Dirty water from a scrubbing robot collects in a tank under suction. It must take 14 litres with air space left above.

Datum: centre plane x = 0, floor z = 0, y rearward.

- Room: x = -208 to 0, y = -107 to 229. Foam pads press it up from z = 330.5 against a frame at z = 627.
- A post at y = 140 stands right beside it, at x = -208.
- Top: a lid and a hanging basket need an opening of 144 x 240, corners 20, centred at (-104.5, 45).
- Floor: rubber grommets for 40 mm holes at (-150, 140), (-62, 140), (-110, 186) and (-168, 80), and for an 18 mm hole at (-172, -60). They suit walls of about 4 mm.
- Suction up to 8 kPa.
- Dirty water with cleaner; rinsed by hand.

Make 1,500 a year.

A closed, seamless vessel at this volume suits rotational moulding in HDPE. Cleaner doesn't dissolve it, but can crack it where it is under stress, so the grade must be one rated against stress cracking. The wall is 4 mm, as the grommets want. Mouth and floor holes are routed afterwards, which makes them more exact than moulded ones.

The body is 205 x 329 x 296.5 mm and holds about 17 litres, so some 3 litres of air remain over 14 litres of water.

Suction decides the long walls. 8 kPa on 329 x 296 mm is about 780 N pressing inward, and a flat 4 mm wall would bow. Three upright flutes, 10 mm deep, stiffen each long wall. The rear one lies at y = 140 and gives the post more room.

Upright corners have a 28 mm radius and the top and bottom edges 8 mm, so that the powder builds an even wall and a hand can wipe them clean. Sharp edges on the flutes, along the walls or through top and floor, would spoil both: there the wall would come out uneven and dirt would lodge. So each flute runs into the wall over two lips of 20 mm radius, and the 8 mm edge follows it round. A 12 mm edge would run 2 mm into the hole at (-168, 80), beside the middle flute; 8 mm leaves that hole 1.9 mm of flat floor, and the mouth 10 mm of flat top. The sides taper by 1 degree from mid-height both ways, where the mould parts.

The model, in FreeCAD:

```python
"""Waste tank, built about the middle of its own underside, which lies at (-104.5, 61.5, 330.5) from the brief's datum."""

import math
import FreeCAD as App
import Part
from FreeCAD import Vector

DRAFT = 1
T = 3
POST_YS = (-100, 140)
SHELF_Z = 319
SHELF_TOP = SHELF_Z + T
TOP_Z = 627
DOCK_Y, DOCK_Z = 254, 215  # y and z of the drain port in the robot's back
DRAIN_PORT = (-110, DOCK_Y, DOCK_Z)

TANK_W, TANK_L, TANK_WALL, TANK_X, TANK_Y = 205, 329, 4, 104.5, 61.5
PAD_FITTED = 8.5
TANK_Z = SHELF_TOP + PAD_FITTED
TANK_H = TOP_Z - TANK_Z
MOUTH_W, MOUTH_L, MOUTH_R, MOUTH_Y = 144, 240, 20, 45  # the waste tank's opening
PIPE_HOLE = 40
PIPES = [(-150, 140), (-62, 140)]
FITTING_HOLE = 18
DRAIN_FITTING = (DRAIN_PORT[0], 186)
HAND_FITTING = (-168, 80)
LEVEL_SENSORS = [(-172, -60), (172, -60)]
TANK_R, TANK_EDGE = 28, 8  # the edge follows the flutes, and must stay clear of the floor's holes
FLUTE_R, FLUTE_DEPTH, FLUTE_PITCH = 20, 10, POST_YS[1] - TANK_Y  # three stiffen each long wall; FLUTE_R: of the hollow and of the lips on both sides of it


def tank_plan(z, inset):
    """The outline at that height, with draft from the middle; hollows, lips and walls run smoothly into each other."""
    inset += abs(z - TANK_H / 2) * math.tan(math.radians(DRAFT))
    turn = math.acos(1 - FLUTE_DEPTH / (2 * FLUTE_R))
    x, y, lip, off = TANK_W / 2 - TANK_R, TANK_L / 2 - TANK_R, TANK_W / 2 - FLUTE_R, 2 * FLUTE_R * math.sin(turn)
    rounds = [(x, -y, TANK_R - inset, -math.pi / 2, 0)]  # along one long wall: centre, radius, angles from and to
    for v in (-FLUTE_PITCH, 0, FLUTE_PITCH):
        hollow = (lip + 2 * FLUTE_R * math.cos(turn), v, FLUTE_R + inset, math.pi + turn, math.pi - turn)
        rounds += [(lip, v - off, FLUTE_R - inset, 0, turn), hollow, (lip, v + off, FLUTE_R - inset, -turn, 0)]
    rounds.append((x, y, TANK_R - inset, 0, math.pi / 2))
    arcs = [[Vector(u + r * math.cos(a), v + r * math.sin(a), z) for a in (start, (start + end) / 2, end)] for u, v, r, start, end in rounds]
    arcs += [[Vector(-p.x, -p.y, z) for p in arc] for arc in arcs]
    edges = []
    for arc, after in zip(arcs, arcs[1:] + arcs[:1]):
        edges.append(Part.Arc(*arc).toShape())
        if (after[0] - arc[-1]).Length > 0.01:
            edges.append(Part.LineSegment(arc[-1], after[0]).toShape())
    return Part.Wire(edges)


def tank_body(inset=0):
    """Stands on z = 0, with draft from its middle. The room inside holds 17 litres."""
    body = Part.makeLoft([tank_plan(z, inset) for z in (inset, TANK_H / 2, TANK_H - inset)], True, True)
    ends = [e for e in body.Edges if min(abs(e.CenterOfMass.z - z) for z in (inset, TANK_H - inset)) < 0.01]
    return body.makeFillet(TANK_EDGE - inset, ends)


def in_tank(points, side, z=0):
    return [Vector(x - side * TANK_X, y - TANK_Y, z) for x, y in points]


WASTE_HOLES = [(p, FITTING_HOLE) for p in in_tank([LEVEL_SENSORS[0]], -1)] + [(p, PIPE_HOLE) for p in in_tank([*PIPES, DRAIN_FITTING, HAND_FITTING], -1)]
floor_holes = [Part.makeCylinder(d / 2, TANK_WALL + 2, p - Vector(0, 0, 1)) for p, d in WASTE_HOLES]

mouth = Part.makeBox(MOUTH_W, MOUTH_L, TANK_WALL + 2, Vector(-MOUTH_W / 2, MOUTH_Y - TANK_Y - MOUTH_L / 2, TANK_H - TANK_WALL - 1))
mouth = mouth.makeFillet(MOUTH_R, [e for e in mouth.Edges if abs(e.Vertexes[0].Z - e.Vertexes[1].Z) > 1])

vessel = tank_body().cut(tank_body(TANK_WALL))
vessel = vessel.cut([mouth, *floor_holes])

result = vessel
Part.show(result)
```
